- Presses a brass lock body down onto the floor of its nest without marking it.
- Datum: front face and lower edge of the tool block that carries the pad, with the slide up.
- Tool block: 35 wide, 16 thick; M4 threads through it, 8 each side of the middle, 10 above the lower edge.
- Lock: its top is 92 below the datum edge, 40 long across the block's width. It reaches from 10 in front of the block's face to 8 behind it. Five 3 mm holes open in its top, in a row along its length, 1 in front of the block's face.
- Slide: moves down 50, pushes with up to 160 N, about every 6 s.
- Light grease may be present.
- One per machine, so 12 yearly.

Brass marks easily, so the pad is acetal. Twelve a year are simply milled from plate.

With the slide down, the lock's top is 42 mm below the tool block. The pad hangs 42.5 mm below it, so it touches with 0.5 mm of stroke to spare and the cylinder's force, not its end position, seats the lock.

It is 10 thick and 30 wide, and so covers the front 10 mm of the lock. 160 N on roughly 270 mm² is 0.6 MPa. The push lies 5 mm in front of the mounting face and bends the pad with 160 × 5 / (30 × 10² / 6) = 1.6 MPa.

It runs 18 mm up the tool block's face, where two 4.5 mm holes take the M4 screws. The whole part is a block with two holes, quick to replace when worn.

The model, in CadQuery:

```python
"""Seat pad. It presses the lock down on the nest's floor, with 0.5 of its stroke to spare.

Drawn with the slide up: the tool block's front face lies at x = 1 and looks toward -x, its lower edge at z = 150.
"""

import cadquery as cq


def span(half, middle=0):
    return middle - half, middle + half


CLEAR = {3: 3.4, 4: 4.5, 5: 5.5, 6: 6.6, 8: 9, 10: 11, 12: 13.5}
LOCK_H = 32
TRACK_FLOOR = 26
LOCK_TOP = TRACK_FLOOR + LOCK_H
SLIDE_STROKE = 50
TOOL_X, TOOL_Z, TOOL_SCREWS = (1, 17), (150, 243), [(y, 160) for y in span(8)]
PAD_X, PAD_HALF, PAD_TOP = (TOOL_X[0] - 10, TOOL_X[0]), 15, TOOL_Z[0] + 18  # the pad's front and back, half its width, its top

PAD_BOTTOM = LOCK_TOP + SLIDE_STROKE - 0.5

pad = (
    cq.Workplane("XY", origin=(PAD_X[0], 0, PAD_BOTTOM))
    .box(PAD_X[1] - PAD_X[0], 2 * PAD_HALF, PAD_TOP - PAD_BOTTOM, centered=(False, True, False))
)
screw_holes = (
    cq.Workplane("YZ", origin=(PAD_X[0], 0, 0))
    .pushPoints(TOOL_SCREWS)
    .circle(CLEAR[4] / 2)
    .extrude(PAD_X[1] - PAD_X[0])
)

result = pad.cut(screw_holes)
```
